At either end of a robot's lifting arm, a pin joins the arm to its neighbour. Design that pin, to serve both ends.

From the joint's mid-plane, on each side: a polymer bush of 16 mm bore lies between 61 and 71, and the arm's steel eye, also 16 mm bore, between 71.5 and 96.9. The pin must stay fixed in the arm and turn in the bushes. A fitter should be able to push it out from one side with ordinary spanners.

When the robot's blade catches on a bar, each bush puts up to 4.5 kN across the pin. Otherwise it just rocks under about 20° each way, in gritty, alkaline water. Quantity is 400 a year.

The pin needs strength in bending and a hard, smooth track for polymer bushes in grit. I turn it from C45 hexagon bar, induction harden it and grind it to 15.95. Zinc plating, 8 µm thick and baked afterwards because the steel is hard, keeps the pin from rusting into the eyes. At 15.97 it still enters their 16 mm bores. In the bushes, grit will wear this soft zinc off, and they then run on the hard steel beneath. That bare track can rust while the robot stands wet, and a rough track wears the bushes, so check both for wear at each service.

From bush centre to eye centre is 18 mm, so 4.5 kN gives 81 N m. Over a section modulus of 398 mm³ that is 203 MPa, which C45 bears.

The bar's own 22.2 mm hexagon stays as a 7 mm head, so one spanner holds it. The other end steps down to a 20 mm long M12 thread, enough for a washer and locknut.

The ground length is 193.5, which is 0.3 less than the 193.8 over the eyes. The nut therefore clamps the arm and not the pin's own shoulder, and the pin cannot turn in the eyes. With the nut off, it pushes out toward its head.

The part in build123d (millimetres):

```python
"""Pivot pin. Z = 0 is under the head, on the eye's outer face, 96.9 from the joint's mid-plane; Z runs toward the thread."""

import math
from build123d import *

ARM_TUBE = (25.4, 38.1, 2)
ARM_IN = 71.5
ARM_OUT = ARM_IN + ARM_TUBE[0]
PIVOT_D = 16
PIN_HEX, PIN_THREAD = 22.225, 20
X, Y, Z = Vector(1, 0, 0), Vector(0, 1, 0), Vector(0, 0, 1)


def across(axis, at):
    """The sketch plane square to an axis: (y, z) for X, (x, z) for Y, (x, y) for Z."""
    return Plane.YZ.offset(at) if axis is X else Plane.XZ.offset(-at) if axis is Y else Plane.XY.offset(at)


def outline(*corners):
    """A sketch through corners (u, v) or (u, v, radius)."""
    spots, runs = [Vector(*c[:2]) for c in corners], []
    for k, (p, corner) in enumerate(zip(spots, corners)):
        a, b = (spots[k - 1] - p).normalized(), (spots[(k + 1) % len(spots)] - p).normalized()
        r, half = corner[2] if len(corner) > 2 else 0, math.radians(a.get_angle(b)) / 2
        runs.append([p + a * (r / math.tan(half)), p + (a + b).normalized() * (r / math.sin(half) - r), p + b * (r / math.tan(half))] if r else [p])
    arcs = [Edge.make_three_point_arc(*run) for run in runs if len(run) == 3]
    lines = [Edge.make_line(a[-1], b[0]) for a, b in zip(runs, runs[1:] + runs[:1]) if (a[-1] - b[0]).length > 1e-6]
    return Face(Wire(arcs + lines))


def slab(sketch, axis, span, mode=Mode.ADD):
    extrude(across(axis, min(span)) * sketch, abs(span[1] - span[0]), dir=axis, mode=mode)


def turned(*profile, place=Location(), mode=Mode.ADD):
    """Revolves corners (diameter, z) or (diameter, z, radius) about the Z of a place."""
    section = outline(*[(c[0] / 2, *c[1:]) for c in profile])
    revolve(place * (Plane.XZ * section), Axis.Z.located(place), mode=mode)


def hexagon(flats):
    return outline(*[(flats / math.sqrt(3) * math.cos(k * math.pi / 3), flats / math.sqrt(3) * math.sin(k * math.pi / 3)) for k in range(6)])


span = 2 * ARM_OUT

d, length = PIVOT_D - 0.05, span - 0.3
end = length + PIN_THREAD
with BuildPart() as part:
    slab(hexagon(PIN_HEX), Z, (-7, 0))
    turned((0, 0), (d, 0), (d, length - 0.5), (d - 1, length), (12, length), (12, end - 1.3), (9.4, end), (0, end))

result = part.part
```
